Background: the exhaust of a small oil-sealed vacuum pump ends in an upright polypropylene tube with a filter in it. It needs a cover that lets gas out and keeps dirt and splashes from falling in.
- The tube's flat rim is 27.3 outside and 22.5 inside. Below the rim the tube widens slightly, to 29 at its foot, 19 mm lower.
- The cover is welded to that rim for good.
- The user tightens and loosens the whole cap by this piece, with up to about 2 N m.
- The pump's inlet bore is 6.5 mm; the way out must be far wider, because the exhaust may never be throttled.
- Gas should leave downward, not at the user.
- Warm air with a little oil mist.
- 4,000 pieces a year.

Only polypropylene welds properly to the tube, so the hood is a PP moulding, open at the bottom and drawn off a single core.

Eighteen ribs, 1.4 thick, stand on the rim and hold the roof 2.5 mm above it. At the 22.5 bore this leaves (π x 22.5 - 18 x 1.4) x 2.5 = 114 mm², 3.4 times the area of the 6.5 mm inlet. The ribs are also the weld: about 58 mm² at a radius of 12.5, so 2 N m shears it at roughly 3 MPa. It bends the ribs too: each takes 8.9 N and is held at roof and rim, so its foot bears 8.9 x 2.5 / 2 = 11 N mm. On a foot 2.4 long and 1.34 thick that is about 15.5 MPa at the edges, half of the 30 or so at which PP yields. Twelve ribs would leave 135 mm² for the gas, but they would bend at about 23 MPa, too near that yield to trust to a weld.

Flat feet would have nothing to start and feed the melt, and an ultrasonic weld in PP wouldn't reliably take over those 58 mm². So each foot has a pointed ridge along its middle, 1 wide and 0.5 high. Its section of 0.25 mm² is enough for a film of 0.25 / 1.34 = 0.19 mm over the whole foot.

Outside the rim the ribs reach 3 mm further down and centre the hood on the tube. The skirt is 41 across and hangs 8.5 below the rim. It turns the gas downward, shields the gaps from splashes and gives the fingers something to hold. Walls are 2 mm, with radii of 4 inside and 6 outside at the top, so the thickness stays even round the corner.

The part in CadQuery (millimetres):

```python
"""Cap hood. Its ribs stand on the stem's rim at z = 0; gas leaves between them and down inside the skirt."""

from math import radians, tan
import cadquery as cq

DRAFT = 1
STEM_D = 27.5
STEM_BORE = 22.5
HOOD_D, HOOD_H, HOOD_WALL, HOOD_LIFT, HOOD_RIBS = 41, 13, 2, 2.5, 18
RIDGE_H = 0.5  # under each rib's foot, twice as wide; it melts into the weld


def turned(profile):
    """A solid of revolution about Z through (r, z) points."""
    return cq.Workplane("XZ").polyline(profile).close().revolve(360, (0, 0, 0), (0, 1, 0))


def peg(d, height, taper=DRAFT):
    """A drafted post or core pin, standing on z = 0; it hangs if the height is negative."""
    return turned([(0, 0), (d / 2, 0), (d / 2 - abs(height) * tan(radians(taper)), height), (0, height)])


rim = HOOD_LIFT + HOOD_WALL - HOOD_H
room = (
    peg(HOOD_D - 2 * HOOD_WALL, HOOD_LIFT - rim)
    .translate((0, 0, rim))
    .faces(">Z")
    .edges()
    .fillet(4)
)
for reach, drop in ((STEM_BORE / 2 - 1, 0), (STEM_D / 2 + 0.15, 3)):
    ribs = (
        cq.Workplane("XY")
        .workplane(offset=HOOD_LIFT)
        .polarArray((reach + HOOD_D / 2) / 2, 0, 360, HOOD_RIBS)
        .rect(HOOD_D / 2 - reach, 1.4)
        .extrude(-HOOD_LIFT - drop, taper=0.7)
    )
    room = room.cut(ribs)

ridge = (  # from the stem's bore across its rim, rooted in the rib above and beyond
    cq.Workplane("YZ")
    .workplane(offset=STEM_BORE / 2)
    .polyline([(0, -RIDGE_H), (RIDGE_H + 0.1, 0.1), (-RIDGE_H - 0.1, 0.1)])
    .close()
    .extrude((STEM_D - STEM_BORE) / 2 + 0.5)
)
for k in range(HOOD_RIBS):
    room = room.cut(ridge.rotate((0, 0, 0), (0, 0, 1), k * 360 / HOOD_RIBS))

hood = (
    peg(HOOD_D, HOOD_H)
    .translate((0, 0, rim))
    .faces(">Z")
    .edges()
    .fillet(4 + HOOD_WALL)
    .cut(room)
)

result = hood
```
